A hydraulic motor hangs shaft down on top of two struts above an underwater cutter. The part between them has these neighbours, measured from the motor's axis and the struts' end faces:

- the motor: 60 mm across, with a 31.5 mm spigot, 5 mm long, and three M6 threads, 13 mm deep, on a 45 mm circle;
- the struts: 30 mm ends, 53 mm to each side, held by M8 screws from above;
- a standing column, 50 mm outside, whose top must be centred 2 mm above the struts' ends;
- a turning 28 mm coupling, which reaches 3 mm above them.

A jam twists the motor with 15 N·m, and each strut's end passes up to 28 N·m of bending into the part. Ten a year, for sea water.

Motor, column and coupling share one axis, so one plate should centre them all. I cut it by laser from 10 mm 6061-T6. A few milled seats follow.

The outline is a 31 mm radius round the motor, drawn in to 15 mm round each strut: 136 × 62 mm. At about 38 mm from the axis it is 41 mm wide, and 28 N·m of twist there gives about 25 MPa.

A 31.6 mm hole right through centres the spigot, and leaves 1.8 mm round the coupling. From below, a recess 50.2 mm wide and 2 mm deep centres the column.

The M6 heads must not foul the column, so I use button heads, 3.3 mm high; cap heads, 6 mm high, would reach 2.5 mm into it. The button heads sink 5.5 mm into the underside, 0.2 mm clear of the column. That leaves 4.5 mm of plate under each head, and a 16 mm screw reaches 11.5 mm into the motor's 13 mm thread. The struts' screws have plain 9 mm holes.

The part in CadQuery (millimetres):

```python
"""Motor plate."""

from math import acos, cos, radians, sin
import cadquery as cq

CLEAR = {6: 6.6, 8: 9}
LEAD_IN = 0.5
COVER_HEAD = 11
STRUT_X = 53
SOCKET_D = 30
SLEEVE_D = 50
SLEEVE_Z = (335, 439)
PLATE_Z = 437
PLATE_T = 10
MOTOR_D = 60
MOTOR_SPIGOT = (31.5, 5)
MOTOR_PCD = 45
MOTOR_SCREWS = [(MOTOR_PCD / 2 * cos(radians(a)), MOTOR_PCD / 2 * sin(radians(a))) for a in (90, 210, 330)]


def lozenge(middle, end, span):
    """A circle between two smaller ones, joined by tangents."""
    a = acos((middle - end) / span)
    near_x, near_y = middle * cos(a), middle * sin(a)
    far_x, far_y = span + end * cos(a), end * sin(a)
    return (
        cq.Workplane("XY")
        .moveTo(far_x, -far_y)
        .threePointArc((span + end, 0), (far_x, far_y))
        .lineTo(near_x, near_y)
        .threePointArc((0, middle), (-near_x, near_y))
        .lineTo(-far_x, far_y)
        .threePointArc((-span - end, 0), (-far_x, -far_y))
        .lineTo(-near_x, -near_y)
        .threePointArc((0, -middle), (near_x, -near_y))
        .close()
    )


PLATE_OUTLINE, PILOT_D = (MOTOR_D / 2 + 1, SOCKET_D / 2, STRUT_X), MOTOR_SPIGOT[0] + 0.1
RECESS_D, MOTOR_SEAT = SLEEVE_D + 0.2, 5.5

result = (
    lozenge(*PLATE_OUTLINE)
    .extrude(PLATE_T)
    .pushPoints([(0, 0)])
    .circle(PILOT_D / 2)
    .cutBlind(PLATE_T)
    # A chamfer at the mouth of a bore.
    .edges(cq.selectors.NearestToPointSelector((0, 0, PLATE_T)))
    .chamfer(LEAD_IN)
    .pushPoints(MOTOR_SCREWS)
    .circle(CLEAR[6] / 2)
    .cutBlind(PLATE_T)
    .pushPoints([(-STRUT_X, 0), (STRUT_X, 0)])
    .circle(CLEAR[8] / 2)
    .cutBlind(PLATE_T)
    .pushPoints([(0, 0)])
    .circle(RECESS_D / 2)
    .cutBlind(SLEEVE_Z[1] - PLATE_Z)
    .pushPoints(MOTOR_SCREWS)
    .circle(COVER_HEAD / 2)
    .cutBlind(MOTOR_SEAT)
)
```
